This part closes the front of a servo motor round its shaft, carries the lip seal, and keeps the front bearing from moving forward. Measure from the mounting face, rearward positive.

- Housing: recess 48 mm across from −3 to a floor at 1.5; behind it a 35 mm bore. Three M2.5 threads in the floor at radius 21.2, 120° apart.
- Bearing: the 35 mm outer ring, under a 0.1 shim, presents its face at 4.5. Touch it only outside 30 mm diameter.
- Seal: 25 mm outside, 5 long, front face at −3.
- A retaining ring on the shaft sweeps 21.8 mm diameter from 3.6 to 4.6.

The bearing pushes forward with up to 168 N. Nothing may stand ahead of −3. The front is exposed to oil mist and hosing, and no water may pass between this part and the housing. We need 100,000 a year.

The part has to centre the seal, so its 34.97 mm spigot fits the 35 mm bore; the 47.6 mm rim stays 0.2 clear of the recess.

I die-cast it in A380 with the screw holes cored, and turn the back, the spigot with its groove, and the bore with the seal's seat. The plate rests on the recess floor while the spigot reaches 4.5, where the shim takes up the tolerance. A 0.5 mm relief inside 30 mm diameter keeps it off the bearing's shield.

The seal stops against a step from 25 to 23.4 mm, and that smaller bore still clears the retaining ring by 0.8 a side. A groove with a 32.6 mm root takes a 1.5 mm O-ring: (35 − 32.6)/2 leaves 1.2 mm, a 20% squeeze.

Each screw holds 168/3 = 56 N. Their heads lie in pockets open to the rim, with 2 mm of metal below, and stay behind the −3 limit.

CAD program (CadQuery, mm):

```python
"""Seal carrier."""

import cadquery as cq

PILOT_H = 3
CLEARANCE = {2: 2.4, 2.5: 2.9, 3: 3.4}
LEAD_IN = 0.4
RECESS_D, RECESS_Z = 48, 1.5
FRONT_BEARING, FRONT_BEARING_Z, SHIM_T = (15, 35, 11), 4.6, 0.1  # 6202
STOCK = 0.4
CARRIER_D, CARRIER_Z, SEAL_BOSS_D = RECESS_D - 0.4, -1, 28.5
FRONT_SCREW_R, FRONT_SCREW_Z, FRONT_PAD_W, FRONT_PAD_Z, FRONT_POCKET_W = 21.2, -0.5, 8.4, -2.5, 5.4
SEAL_D, SEAL_W = 25, 5
SEAL_BACK_Z = SEAL_W - PILOT_H
CARRIER_SPIGOT_D, CARRIER_END_Z = FRONT_BEARING[1] - 0.03, FRONT_BEARING_Z - SHIM_T
LIP_D, LIP_RELIEF_D, LIP_RELIEF_L = 23.4, 30, 0.5  # stop for the seal, and room for the bearing's shield
CARRIER_ROOT_D = 32.6
CARRIER_GROOVE_W = 2
CARRIER_RING_Z = 2.9
Z_AXIS = (0, 0, 0), (0, 1, 0)  # as seen in the XZ workplane


def half_section(*points):
    """A profile to revolve about z, from (radius, z) corners."""
    return cq.Workplane("XZ").polyline(points).close()


def carrier_casting():
    """The seal carrier as it leaves the die, with stock on its back, its spigot and the seal's seat."""
    r, boss_r, spigot_r, seat_r = CARRIER_D / 2, SEAL_BOSS_D / 2, CARRIER_SPIGOT_D / 2 + STOCK, SEAL_D / 2 - STOCK
    back, end, lip_r = RECESS_Z + STOCK, CARRIER_END_Z + STOCK, LIP_D / 2 - STOCK
    points = [
        (seat_r + 0.1, -PILOT_H), (boss_r - 0.1, -PILOT_H), (boss_r + 0.1, CARRIER_Z), (r + 1, CARRIER_Z), (r + 1, back), (spigot_r + 0.15, back),
        (spigot_r, end), (lip_r + 0.15, end), (lip_r - 0.1, SEAL_BACK_Z - STOCK), (seat_r - 0.3, SEAL_BACK_Z - STOCK)]
    section = (
        cq.Sketch()
        .polygon(points + points[:1])
        .vertices(cq.selectors.BoxSelector((boss_r - 0.2, -PILOT_H - 1, -1), (boss_r + 0.2, CARRIER_Z + 1, 1)))
        .fillet(0.5)
    )
    casting = cq.Workplane("XZ").placeSketch(section).revolve(360, *Z_AXIS)
    # A raised rim and a pocket round each screw, both open to the edge
    pads = (
        cq.Workplane("YX", origin=(0, 0, CARRIER_Z))
        .polarArray(FRONT_SCREW_R + FRONT_PAD_W / 2, 0, 360, 3)
        .slot2D(2 * FRONT_PAD_W, FRONT_PAD_W)
        .extrude(CARRIER_Z - FRONT_PAD_Z, taper=12)
    )
    pockets = (
        cq.Workplane("YX", origin=(0, 0, FRONT_SCREW_Z))
        .polarArray(FRONT_SCREW_R + FRONT_POCKET_W / 2, 0, 360, 3)
        .slot2D(2 * FRONT_POCKET_W, FRONT_POCKET_W)
        .extrude(FRONT_SCREW_Z - FRONT_PAD_Z, taper=-5)
    )
    outline = half_section((0, -PILOT_H), (r - 0.2, -PILOT_H), (r, back), (r, end), (0, end)).revolve(360, *Z_AXIS)
    hole = cq.Solid.makeCone(CLEARANCE[2.5] / 2 - 0.05, CLEARANCE[2.5] / 2 + 0.15, back - FRONT_SCREW_Z)
    holes = (
        cq.Workplane("XY", origin=(0, 0, FRONT_SCREW_Z))
        .polarArray(FRONT_SCREW_R, 90, 360, 3)
        .eachpoint(lambda loc: hole.moved(loc), True)
    )
    return casting.union(pads).cut(pockets).intersect(outline).cut(holes)


def make_seal_carrier():
    spigot_r, seat_r, relief_z = CARRIER_SPIGOT_D / 2, SEAL_D / 2, CARRIER_END_Z - LIP_RELIEF_L
    machined = half_section(
        (seat_r + LEAD_IN / 2, -PILOT_H), (CARRIER_D, -PILOT_H), (CARRIER_D, RECESS_Z), (spigot_r, RECESS_Z), (spigot_r, CARRIER_END_Z - 0.3),
        (spigot_r - 0.3, CARRIER_END_Z), (LIP_RELIEF_D / 2, CARRIER_END_Z), (LIP_RELIEF_D / 2, relief_z), (LIP_D / 2, relief_z),
        (LIP_D / 2, SEAL_BACK_Z), (seat_r, SEAL_BACK_Z), (seat_r, LEAD_IN - PILOT_H)).revolve(360, *Z_AXIS)
    groove = (
        cq.Workplane("XY", origin=(0, 0, CARRIER_RING_Z - CARRIER_GROOVE_W / 2))
        .circle(CARRIER_D / 2)
        .circle(CARRIER_ROOT_D / 2)
        .extrude(CARRIER_GROOVE_W)
    )
    return carrier_casting().intersect(machined).cut(groove)


result = make_seal_carrier()
```
